We need the battery door in a toy drone's tail. Datum: the craft's centre, on the plane where its two shells meet; y runs aft.

- Lower shell's opening: 21.6 mm wide, from y 14 aft, up to the datum plane.
- Skin to continue, white: flat belly 13 mm down. At mid-width the tail rises from y 19.8 at the belly through y 28, 7.8 down, to y 31 at the plane; 10 mm to each side it lies about 2 mm further aft.
- Cell: 10.5 g, ending at y 19.5, from 11.3 to 3.8 down. It must not slide aft in a 1 m fall.
- M2 insert, 3 mm long, in the upper shell (0.95 mm wall), mouth on the plane at y 25. An M2 x 5 screw with a 4 x 0.3 mm retaining washer must stay with the door.
- Two 1.2 mm wires leave at the tail's rim, 5.9 mm left of centre.
- The upper shell's gate leaves a mark at the middle of that rim, which the door must clear.

Yearly need: 100,000.

The door has to look like the skin around it and hold a cell that wants to slide out. It is moulded in ABS, which is stiff and takes a clean surface, with a 1.05 mm wall and a 0.15 mm gap round the opening.

The screw's head sits in a well on a 1.1 mm floor. The boss ends 0.3 mm below the insert, which is the room that the washer needs. The screw then reaches 3.6 mm above the plane, right through the insert.

One screw at the middle would let the top corners spring aft, so two tabs rise 1.5 mm inside the upper shell's rim, 9.2 mm to each side, and limit that to less than 1 mm. An upright rib begins 0.4 mm behind the cell and stops it, with the screw boss behind the rib.

A notch 3 mm wide and 2.2 mm deep in the top edge lets the two wires out side by side. A shallower one, 5.2 mm wide at the middle, takes a fingernail.

CAD program (CadQuery, mm):

```python
"""Battery door."""

import math
import cadquery as cq

LID_WALL = 1.05
BELLY = -13
FLANK_STEP = 10
RIM = [31, 32.8, 37.7, 44.5, 52.3, 60.7, 69.4]  # the flank's distance from the centre on the parting, at each step along it
LOWER_FLANK = [(11.2, 13, 0.7), (10.8, 13, 0.68), (9.2, 13, 0.62), (8.2, 11.8, 0.6), (7.4, 9.2, 0.64), (6.6, 6.7, 0.68), (6, 4.6, 0.68)]  # inset, height, fullness
CELL_L = 38
CELL_Y = 0.5
CELL_WIRE_D = 1.2
CELL_LEAD_X = 5.9
DOOR_W = 21.6
DOOR_Y = 14
DOOR_GAP = 0.15
DOOR_SCREW_Y = 25
DOOR_TAB_X = 9.2
DOOR_SCREW, DOOR_WELL_D, DOOR_FLOOR = (2, 5, 4, 1.6), 4.4, 1.1  # ISO 7045 M2 x 5
RETAINER_T = 0.3
DOOR_SEAT = -RETAINER_T - DOOR_FLOOR


def lean(height, angle):
    return abs(height) * math.tan(math.radians(angle))


def post(at, d, root, tip, draft):
    """A round boss, pin or hole, d across at its tip and wider toward its root."""
    return cq.Solid.makeCone(d / 2 + lean(tip - root, draft), d / 2, tip - root, cq.Vector(*at, root))


def block(xs, ys, root, tip, draft=0):
    """A rib, pad or window over xs by ys at its tip, wider toward its root."""
    (x0, x1), (y0, y1), more = xs, ys, lean(tip - root, draft)
    return (
        cq.Workplane("XY", origin=((x0 + x1) / 2, (y0 + y1) / 2, root))
        .rect(x1 - x0 + 2 * more, y1 - y0 + 2 * more)
        .extrude(tip - root, taper=draft)
    )


def flank_point(step, t):
    """A point of the rear flank: t runs from 0 on the parting to 1 at the crease."""
    inset, height, full = LOWER_FLANK[abs(step)]
    bulge = 2 * t * (1 - t)
    return cq.Vector(step * FLANK_STEP, RIM[abs(step)] - bulge * lean(height * full, 3) - t * t * inset, -height * (bulge * full + t * t))


def flank(depth):
    """The hollow between two arms, grown by depth."""
    last, rows = len(RIM) - 1, []
    for step in range(-last, last + 1):
        rows.append([])
        for t in (k * 0.18 - 0.16 for k in range(9)):
            along = flank_point(min(step + 1, last), t) - flank_point(max(step - 1, -last), t)
            up = flank_point(step, t + 0.01) - flank_point(step, t - 0.01)
            rows[-1].append(flank_point(step, t) + up.cross(along).normalized() * depth)
    face = cq.Face.makeSplineApprox(rows, tol=0.002, minDeg=3, maxDeg=5)
    return cq.Solid.extrudeLinear(face, cq.Vector(0, 70, 0))


def make_battery_door():
    """A piece of the tail's and belly's skin with a screw well, a rib that stops the cell, and two tabs that stand behind the upper shell. Taken off, it bares the cell's end."""
    back = RIM[0] + (RIM[1] - RIM[0]) * DOOR_TAB_X / FLANK_STEP - LID_WALL - 0.8
    tabs = [(s * DOOR_TAB_X - LID_WALL / 2, s * DOOR_TAB_X + LID_WALL / 2) for s in (1, -1)]

    # the space inside the skin, less the well's wall, the rib and the tabs' roots
    room = (
        block((-DOOR_W / 2, DOOR_W / 2), (DOOR_Y, 40), BELLY + LID_WALL, LID_WALL / 3)
        .cut(flank(LID_WALL))
        .cut(post((0, DOOR_SCREW_Y), DOOR_WELL_D + 1.9, BELLY, -RETAINER_T, 0.5))
        .cut(block((-LID_WALL / 2, LID_WALL / 2), (CELL_Y + CELL_L / 2 + 0.4, DOOR_SCREW_Y), BELLY, -6, 0.5))
    )
    for xs in tabs:
        room = room.cut(block(xs, (back - 1.8, back + 2), BELLY, 0, 0.5))

    door = (
        block((DOOR_GAP - DOOR_W / 2, DOOR_W / 2 - DOOR_GAP), (DOOR_Y + DOOR_GAP, 40), BELLY, 0)
        .cut(flank(0))
        .cut(room)
    )
    for xs in tabs:
        door = door.union(block(xs, (back - 1.7, back - 0.1), 0, 1.5, 3))

    # the screw's well and hole
    door = door.cut(post((0, DOOR_SCREW_Y), DOOR_WELL_D, BELLY - 1, DOOR_SEAT, 0.5))
    door = door.cut(
        cq.Workplane("XY", origin=(0, DOOR_SCREW_Y, DOOR_SEAT - 1))
        .circle((DOOR_SCREW[0] + 0.3) / 2)
        .extrude(2 - DOOR_SEAT)
    )

    # one notch for a fingernail, which also clears the upper shell's gate, and one for the cell's lead
    half = CELL_WIRE_D + 0.3
    return (
        door
        .cut(block((-2.6, 2.6), (RIM[0] - 2, RIM[0] + 2), 1, -0.6, 5))
        .cut(block((CELL_LEAD_X - half, CELL_LEAD_X + half), (RIM[0] - 2.5, RIM[0] + 2), 1, -CELL_WIRE_D - 1, 5))
    )


result = make_battery_door()
```
